Five circuit boards need a common carrier in the tail of a tracked robot: three motor drivers of 66 x 60 mm, and two boards of 100 x 96 mm. Each has four M3 holes, 4 mm in from its edges. The carrier stands on four rubber mounts with M4 threads, 200 mm apart across the robot and 122 mm along it. Between the road wheels' axle ends there is 244 mm of width. The rear wheels' axles reach further in, to 218 mm apart, with their axis 34.5 mm above the mounts' tops. Lengthwise there is room from 87 mm behind the rear mounts to 147 mm ahead of them. Two fans at the tail move air through the hull, and the drivers get warm. Stairs shake everything. The mounts stand on the belly pan, which comes off downward with all that it carries. Someone must then be able to lift out the whole set with the boards still on it. 60 a year.

All five boards fit side by side in two rows, the three drivers nearest the fans and the two large boards ahead of them. That takes 226 x 210 mm and leaves 9 mm to the road wheels' axle ends on each side. It is 8 mm too wide to rise between the rear wheels' axles, so the set leaves the hull downward, on the belly pan.

The tray is 1.5 mm 5052, laser-cut with two bends. The 14 mm lips along its sides stiffen it lengthwise, which a flat sheet of this size would need on stairs.

Under each board a window is cut, 10 mm inside the board's edges. Air reaches the boards' undersides, and the rim that remains carries the standoffs. These are pressed into twenty 4.2 mm holes, so a board comes off with four screws from above and no loose nuts.

The rear mounts' holes lie in the gap between the two rows, and the front ones lie ahead of the large boards. A hex key therefore reaches all four with every board in place.

The model, in build123d:

```python
"""Board tray. x to the right from the robot's middle, y forward, z up; the rear mounts lie at y = -164, and z = 0 is the underside, which rests on the mounts."""

from build123d import *

SIDES = (1, -1)  # right, left
CLEAR = {3: 3.4, 4: 4.5, 5: 5.5, 6: 6.6, 8: 9}
SHEET = 1.5
TRAY_LIP = 14
TRAY_W = 226
TRAY_REAR = -240
TRAY_FRONT = -30
BOARD_EDGE = 4
BUFFERS = [(s * 100, y) for s in SIDES for y in (-164, -42)]
DRIVER = (66, 60)
POWER = (100, 96)
CONTROLLER = (100, 96)
DRIVERS_AT = [(74, -203), (-74, -203), (0, -203)]  # right track, left track, flipper
POWER_AT = (-55, -104)
CONTROLLER_AT = (55, -104)
TRAY_WINDOW_RIM = 10


def corners(size):
    """The four fixing holes of a board."""
    return [(sx * (size[0] / 2 - BOARD_EDGE), sy * (size[1] / 2 - BOARD_EDGE)) for sx in SIDES for sy in SIDES]


def inset(points, by, closed=False):
    """A clockwise line of corners, moved inward."""
    pts, out = [Vector(p) for p in points], []
    for k, p in enumerate(pts):
        ways = [(b - a).normalized() for a, b, there in ((pts[k - 1], p, k > 0), (p, pts[(k + 1) % len(pts)], k < len(pts) - 1)) if there or closed]
        a, b = (Vector(w.Y, -w.X) for w in (ways[0], ways[-1]))
        q = p + (a + b) * (by / (1 + a.dot(b)))
        out.append((q.X, q.Y))
    return out


def bent(points, plane, t=SHEET):
    """Section of a bent strip: points lie on one face, the metal to their right; the inside radius is one thickness."""
    other = inset(points, t)
    face = Face(Wire.make_polygon([*points, *other[::-1]]))
    for k in range(1, len(points) - 1):
        left = (Vector(points[k]) - Vector(points[k - 1])).cross(Vector(points[k + 1]) - Vector(points[k])).Z > 0
        for p, r in ((points[k], t if left else 2 * t), (other[k], 2 * t if left else t)):
            face = face.fillet_2d(r, [face.vertices().sort_by_distance(p)[0]])
    return plane * face


class Drilled(BasePartObject):
    """A plain hole down from each location."""

    def __init__(self, d, depth):
        super().__init__(Solid.make_cylinder(d / 2, depth, Plane((0, 0, -depth))), mode=Mode.SUBTRACT)


BOARDS = [*[(DRIVER, at) for at in DRIVERS_AT], (POWER, POWER_AT), (CONTROLLER, CONTROLLER_AT)]
TRAY_HOLES = [(x + u, y + v) for size, (x, y) in BOARDS for u, v in corners(size)]
STANDOFF_HOLE = 4.2

with BuildPart() as p:
    extrude(bent([(TRAY_W / 2, TRAY_LIP), (TRAY_W / 2, 0), (-TRAY_W / 2, 0), (-TRAY_W / 2, TRAY_LIP)], Plane.XZ.offset(-TRAY_REAR)), TRAY_FRONT - TRAY_REAR, dir=(0, 1, 0))
    for d, holes in ((CLEAR[4], BUFFERS), (STANDOFF_HOLE, TRAY_HOLES)):
        with Locations(*[(x, y, SHEET) for x, y in holes]):
            Drilled(d, SHEET)
    with BuildSketch():
        for (w, h), at in BOARDS:
            with Locations(at):
                RectangleRounded(w - 2 * TRAY_WINDOW_RIM, h - 2 * TRAY_WINDOW_RIM, 12)
    extrude(amount=SHEET, mode=Mode.SUBTRACT)

result = p.part
```
